A battery pack has four cells lying in an open carrier. This part closes the top. Heights are from the joint plane, x from the centre line, y from the carrier's front wall.

1. The carrier is 72 wide and runs from y = 0 to -94. Its end stops rise 2.5 mm above the joint, with outer faces at x = ±34.35.
2. Cell axes lie across, in the joint plane, at y = -20.2, -40.8, -61.4 and -82; diameter 18.4.
3. Foam strips 4 mm wide at x = ±16.8 need a 1.3 mm gap above the cells.
4. Six fixed catches, 2.6 mm wide, stand at y = -30.5, -51.1 and -71.7 on both sides, undersides 5.5 below the joint. Beside them, x = ±33.05 to ±34.5 is free.
5. Two 2.2 mm tapping screws come up at (±16.8, -5.3), reaching 7.5 above the joint.
6. In shock the cells push up with 31 N.
7. Let side-to-side air and cell gas out; keep fingertips out. UL 94 V-0.
8. 50,000 a year.

Beside the catches there is less than 1.5 mm of depth, too little for a hook that bends. I use rigid L-shaped lugs, 1 mm thick at the joint, that slide under the catches by 2.3 mm. Shared by six, 31 N is 5.2 N each; at the end of a 2.5 mm foot, 2.4 mm high, that gives about 16 MPa, which PC-ABS V0 carries easily. The two screws, in ribbed bosses, stop the shell from sliding back.

The roof's underside is 10.5 mm above the joint, which gives the foam its gap, and the far end is rounded round the last cell. Square vents of 4.2 mm stand over the gaps between cells in rows of 6, 8 and 6. Their 8.4 mm pitch leaves a plain lane for each foam strip. Eight more open the rounded end, and triangles open the sides.

It is injection moulded with 1.5 mm walls. Slides from both sides form lugs and side vents, and a third forms the end vents.

The part in CadQuery (millimetres):

```python
"""Cover. Upper shell: it slides toward the carrier's front wall until six lugs catch, and two screws lock it. Its foam strips press the cells down into the carrier. The joint plane is at z = 18.5."""

from math import radians, tan
import cadquery as cq

WIDTH, WALL, FLOOR, EDGE_R = 72, 1.5, 1.2, 0.4
CORNER_R = WALL / 2  # inside corners
DRAFT = 1
RIB_DRAFT = 0.6
SIDE = WIDTH / 2
INNER = SIDE - WALL
SEAM_Z, TOP_Z, END_Y, NOSE_R = 18.5, 30.5, -94, 10.5
STRIP_Z, SLOPE_Y = 28.5, (-11, -16.5)
CELL_PITCH, FIRST_CELL_Y = 20.6, -20.2
CELL_Y = [FIRST_CELL_Y - i * CELL_PITCH for i in range(4)]
GAP_Y = [y - CELL_PITCH / 2 for y in CELL_Y[:-1]]
VENT, VENT_PITCH, VENT_ROWS = 4.2, 8.4, (6, 8, 6)
END_VENTS, END_VENT_Z = 8, 25.4
SIDE_VENT_W, HALF_VENT_Y, HALF_VENT_H = 9, FIRST_CELL_Y + CELL_PITCH / 2, 4.8
UPPER_VENT_Z, LOWER_VENT_Z, CATCH_W = (28.4, 22), (8.4, 13), 2.6
MARK_D, MARK_DEPTH, MARK_X, MARK_Y = 3.2, 0.4, 32, (-4, -83.5)
SADDLE_X = 2 * VENT_PITCH
COVER_SCREWS = [(s * SADDLE_X, -5.3) for s in (-1, 1)]
BOSS_D = 4.8
PILOT_D = 1.8
LUG_W = 4
LUG_FOOT = 2.4
COVER_SLIDE = 2.5
HOOK_T = 1
HOOK_PLAY = 0.15
CATCH_PLAY = 0.2


def lean(height, angle=DRAFT):
    return height * tan(radians(angle))


def prism(xs, ys, start, end, draft):
    """A rectangle between two x and two y, carried from one height to another, narrowing by its draft."""
    return (
        cq.Workplane("XY", origin=(sum(xs) / 2, sum(ys) / 2, start))
        .rect(abs(xs[1] - xs[0]), abs(ys[1] - ys[0]))
        .extrude(end - start, taper=draft)
    )


def cone(r1, r2, height, place):
    return cq.Solid.makeCone(r1, r2, height, cq.Vector(*place), cq.Vector(0, 0, 1))


def cover_form(inset):
    """The cover's outside, or with an inset its hollow."""
    knee = inset * (TOP_Z - STRIP_Z) / (SLOPE_Y[0] - SLOPE_Y[1]) / 2
    form = (
        cq.Workplane("YZ", origin=(-SIDE, 0, 0))
        .polyline([
            (END_Y + inset, SEAM_Z),
            (-inset, SEAM_Z),
            (-inset - lean(STRIP_Z - SEAM_Z), STRIP_Z - inset),
            (SLOPE_Y[0] - knee, STRIP_Z - inset),
            (SLOPE_Y[1] - knee, TOP_Z - inset),
            (END_Y + inset + lean(TOP_Z - SEAM_Z), TOP_Z - inset),
        ])
        .close()
        .extrude(WIDTH)
        .edges("|X").edges(">Z").edges("<Y")
        .fillet(NOSE_R - inset)
    )
    if inset:
        form = form.intersect(prism((-INNER, INNER), (END_Y, 0), SEAM_Z, TOP_Z, DRAFT))
    edges = form.edges().filter(lambda e: abs(e.Center().x) > 1 and e.Center().z > SEAM_Z + 0.1).vals()
    if inset:
        edges += form.edges("|X").filter(lambda e: e.Center().z > SEAM_Z + 1).edges(">Y").vals()
    return form.newObject(edges).fillet(CORNER_R if inset else EDGE_R)


def cover_side_vents(side):
    """Windows of a side wall, from inside the lugs outward."""
    base, tip = UPPER_VENT_Z
    tip_w = 0.6
    start = INNER - HOOK_T - 0.5
    pins = cq.Workplane("YZ", origin=(side * start, 0, 0))
    for y in GAP_Y:
        pins = pins.polyline([
            (y - tip_w / 2, tip),
            (y + tip_w / 2, tip),
            (y + SIDE_VENT_W / 2, base),
            (y - SIDE_VENT_W / 2, base),
        ]).close()
    pins = pins.polyline([
        (HALF_VENT_Y, tip),
        (HALF_VENT_Y, tip + HALF_VENT_H),
        (HALF_VENT_Y - SIDE_VENT_W / 2, tip + HALF_VENT_H),
    ]).close()
    return pins.extrude(side * (SIDE + 2 - start))


def cover_end_vents():
    return (
        cq.Workplane("XZ", origin=(0, END_Y - 1, END_VENT_Z))
        .rarray(VENT_PITCH, 1, END_VENTS, 1)
        .rect(VENT + 0.1, VENT + 0.1)
        .extrude(-NOSE_R * 0.8, taper=DRAFT)
    )


def cover_lug(side):
    """An L on the side wall at y = 0, whose foot slides under the carrier's catch"""
    face, catch = INNER - HOOK_PLAY, LOWER_VENT_Z[1] - HOOK_PLAY
    heel, toe_end = -CATCH_W / 2 - CATCH_PLAY, COVER_SLIDE - CATCH_W / 2 - CATCH_PLAY
    ys = (heel - LUG_W, toe_end)
    gap = (
        cq.Workplane("YZ")
        .polyline([
            (heel, catch),
            (toe_end - 0.8, catch),
            (toe_end + 0.2, catch - 0.6),
            (toe_end + 0.2, SEAM_Z),
            (heel, SEAM_Z),
        ])
        .close()
        .extrude(side * SIDE)
    )
    # the root widens toward the roof, so it is drawn from its top down
    root_top = TOP_Z - FLOOR
    grow = lean(root_top - SEAM_Z, RIB_DRAFT)
    root = prism(
        (side * (face - HOOK_T - grow), side * (INNER + 0.5 + grow)),
        (ys[0] - grow, ys[1] + grow),
        root_top, SEAM_Z, RIB_DRAFT,
    )
    return (
        prism((side * (face - HOOK_T), side * face), ys, SEAM_Z, catch - LUG_FOOT, RIB_DRAFT)
        .cut(gap)
        .union(root)
    )


cover = cover_form(0).cut(cover_form(WALL))
for side in (-1, 1):
    lug = cover_lug(side)
    for y in GAP_Y:
        cover = cover.union(lug.translate((0, y, 0)))
    cover = cover.cut(cover_side_vents(side))

# screw bosses, ribbed to the front wall
roof = STRIP_Z - WALL
for x, y in COVER_SCREWS:
    boss = cone(BOSS_D / 2, BOSS_D / 2 + lean(roof - SEAM_Z, RIB_DRAFT), roof - SEAM_Z, (x, y, SEAM_Z))
    rib = prism((x - 0.55, x + 0.55), (y, -1), roof, SEAM_Z + 1, RIB_DRAFT)
    pilot = cone(PILOT_D / 2 + 0.04, PILOT_D / 2 - 0.04, roof - SEAM_Z, (x, y, SEAM_Z))
    cover = cover.union(boss).union(rib).cut(pilot)

cover = cover.cut(cover_end_vents())
for y, count in zip(GAP_Y, VENT_ROWS):
    vents = (
        cq.Workplane("XY", origin=(0, y, TOP_Z))
        .rarray(VENT_PITCH, 1, count, 1)
        .rect(VENT, VENT)
        .extrude(-WALL, taper=DRAFT)
    )
    cover = cover.cut(vents)

# ring-shaped marks in the four corners
for y, z in zip(MARK_Y, (STRIP_Z, TOP_Z)):
    for s in (-1, 1):
        place = (s * MARK_X, y, z - MARK_DEPTH)
        cover = cover.cut(cone(MARK_D / 2 - 0.1, MARK_D / 2, MARK_DEPTH, place))
        cover = cover.union(cone(MARK_D / 4, MARK_D / 5, MARK_DEPTH / 2, place))

result = cover
```
